This basin holds the liquid that an ultrasonic atomiser turns into mist inside a disinfection robot. The datum is the robot's axis on the steel plate below, with y to the rear. The plate has 4.8 mm screw holes at (±60, ±75), and a rubber grommet over each of the two hoses below, of 11 mm bore at the drain and 15 mm at the overflow. The atomiser, 112 × 84 × 32 mm, is centred at (0, 49); its ears have holes 128 mm apart, 12 mm above its underside. Liquid stands 71 mm high. A hood closes the basin at 112 mm with M4 screws at (±96, 0 and ±100) and (0, ±141), opened in service, on a gasket 182 × 272 mm outside and 163 × 253 inside. A 10 mm drain hose leaves downwards at (-64, 114), and a 15 mm overflow hose at (60, -109). The overflow must take 2.3 l/min from a stuck valve, yet stay dry on an 8 degree ramp. The liquid is mildly oxidising. 1,000 a year.

Polypropylene stands up to the liquid, and a moulding gives basin, spigots and bosses in one piece with no joint to leak. Walls are 3 mm, with 1 degree of draft.

The overflow is a standpipe moulded into the floor. On the ramp the liquid rises 109 × tan 8° = 15 mm there, so the pipe's rim stands 19 mm over the working level. That still leaves 22 mm below the hood's joint for the stuck valve's flow. Its 12 mm bore runs on into the hose spigot.

The flange reaches past the gasket, so the hood's screws stand outside the seal. They run in brass inserts, because a thread in PP would not last through repeated service. The atomiser and the four feet, 10 mm high, are seldom unscrewed, so those screws cut their own threads in plain bosses. Both spigots are 36 mm long and pass down through the plate.

The part in FreeCAD (millimetres):

```python
"""Mist tray. Origin in the middle of the floor's underside."""

import math
import FreeCAD as App
import Part
from FreeCAD import Vector

WALL = 3
DRAFT = 1  # degrees, on walls
RIB_DRAFT = 0.6  # degrees, on bosses, standpipe, spigots and their bores
BELT_Z = 328
COLLAR_Y = 49
BASIN, BASIN_ROUND, BASIN_Z, BASIN_H, BASIN_FLANGE = (164, 254), 27, 338, 102, 19
BASIN_FEET, ATOMISER_EARS = (120, 150), 128
HOOD_SCREWS = [(x, y) for x in (-96, 96) for y in (-100, 0, 100)] + [(0, -141), (0, 141)]
DRAIN_AT = (-64, 114)
OVERFLOW_AT = (60, -109)
SPIGOT_L = 36
DRAIN_BORE = 10
OVERFLOW_BORE = 15
STANDPIPE_H = 80
STANDPIPE_BORE = 12
PILOT = {2.2: 1.75, 2.9: 2.3, 3.5: 2.8, 4.2: 3.35}  # holes for screws that cut their own thread
INSERT_L = {3: 6, 4: 8}  # brass inserts, for the screws that are undone in service
SIDES = (-1, 1)


def tan(degrees):
    return math.tan(math.radians(degrees))


def grid(x_pitch, y_pitch, at=(0, 0)):
    return [(at[0] + i * x_pitch / 2, at[1] + j * y_pitch / 2) for i in SIDES for j in SIDES]


def post(places, d, z0, z1, draft=0):
    """A round boss or hole at each place: d across at z0, and narrowing by its draft towards z1."""
    height = abs(z1 - z0)
    ends = (d / 2, d / 2 - height * tan(draft))
    if z1 < z0:
        ends = ends[::-1]
    solids = []
    for x, y in places:
        base = Vector(x, y, min(z0, z1))
        if draft:
            solids.append(Part.makeCone(ends[0], ends[1], height, base))
        else:
            solids.append(Part.makeCylinder(d / 2, height, base))
    return solids


def pilot(places, screw, z0, z1):
    """A moulded hole, open at z0, in which a screw cuts its own thread."""
    return post(places, PILOT[screw], z0, z1, RIB_DRAFT)


def insert_hole(places, screw, z0, way):
    """A moulded hole, open at z0, for a heat-set insert."""
    return post(places, screw + 1, z0, z0 + way * (INSERT_L[screw] + 2))


def rounded_rectangle(width, height, corner, z):
    x, y = width / 2 - corner, height / 2 - corner
    centres = [(x, y), (-x, y), (-x, -y), (x, -y)]
    arcs = [
        Part.makeCircle(corner, Vector(cx, cy, z), Vector(0, 0, 1), 90 * i, 90 * (i + 1))
        for i, (cx, cy) in enumerate(centres)
    ]
    edges = []
    for i in range(4):
        edges.append(Part.makeLine(arcs[i - 1].Vertexes[-1].Point, arcs[i].Vertexes[0].Point))
        edges.append(arcs[i])
    return Part.Wire(edges)


def drafted(width, height, corner, z, length, draft):
    """A rounded rectangle at height z, drawn out upwards and narrowing as it goes."""
    step = length * tan(draft)
    start = rounded_rectangle(width, height, corner, z)
    end = rounded_rectangle(width - 2 * step, height - 2 * step, corner - step, z + length)
    return Part.makeLoft([start, end], True, True)


INSERT_BOSS_D = 10
BASIN_MOUTH = [size + 2 * BASIN_H * tan(DRAFT) - 2 * WALL for size in BASIN]
BASIN_RIM = [size + 2 * BASIN_FLANGE + 2 * WALL for size in BASIN_MOUTH]
ATOMISER_SCREWS = [(side * ATOMISER_EARS / 2, COLLAR_Y) for side in SIDES]
ATOMISER_BOSS_H = 12


def basin_body(inset, rise=0):
    size = [s - 2 * inset + 2 * inset * tan(DRAFT) for s in BASIN]
    body = drafted(*size, BASIN_ROUND - inset, inset, BASIN_H - inset + rise, -DRAFT)
    bottom = [e for e in body.Edges if e.CenterOfMass.z < inset + 0.1]
    return body.makeFillet(2 * WALL - inset, bottom)


rim = Part.Face(rounded_rectangle(*BASIN_RIM, BASIN_ROUND + BASIN_FLANGE, BASIN_H))
flange = rim.extrude(Vector(0, 0, -WALL))
basin = basin_body(0).fuse(flange).removeSplitter()
basin = basin.cut(basin_body(WALL, 1))

posts = []
holes = []

posts += post(HOOD_SCREWS, INSERT_BOSS_D, BASIN_H - WALL, BASIN_H - 12.5, RIB_DRAFT)
holes += insert_hole(HOOD_SCREWS, 4, BASIN_H, -1)

feet = grid(*BASIN_FEET)
posts += post(feet, 8.4, 0, BELT_Z - BASIN_Z, RIB_DRAFT)
holes += pilot(feet, 4.2, BELT_Z - BASIN_Z, 0.8)

posts += post(ATOMISER_SCREWS, 7, WALL, WALL + ATOMISER_BOSS_H, RIB_DRAFT)
holes += pilot(ATOMISER_SCREWS, 3.5, WALL + ATOMISER_BOSS_H, WALL)

posts += post([DRAIN_AT], DRAIN_BORE + 1.7, WALL / 2, -SPIGOT_L, RIB_DRAFT)
holes += post([DRAIN_AT], DRAIN_BORE - 2, WALL, -SPIGOT_L, RIB_DRAFT)

posts += post([OVERFLOW_AT], STANDPIPE_BORE + 2 * WALL, WALL, STANDPIPE_H, RIB_DRAFT)
posts += post([OVERFLOW_AT], OVERFLOW_BORE + 1.5, 0, -SPIGOT_L, RIB_DRAFT)
holes += post([OVERFLOW_AT], STANDPIPE_BORE, 0, STANDPIPE_H, -RIB_DRAFT)
holes += post([OVERFLOW_AT], STANDPIPE_BORE, 0, -SPIGOT_L, -RIB_DRAFT)

basin = basin.multiFuse(posts).removeSplitter()
for hole in holes:
    basin = basin.cut(hole)

result = basin.removeSplitter()
Part.show(result)
```
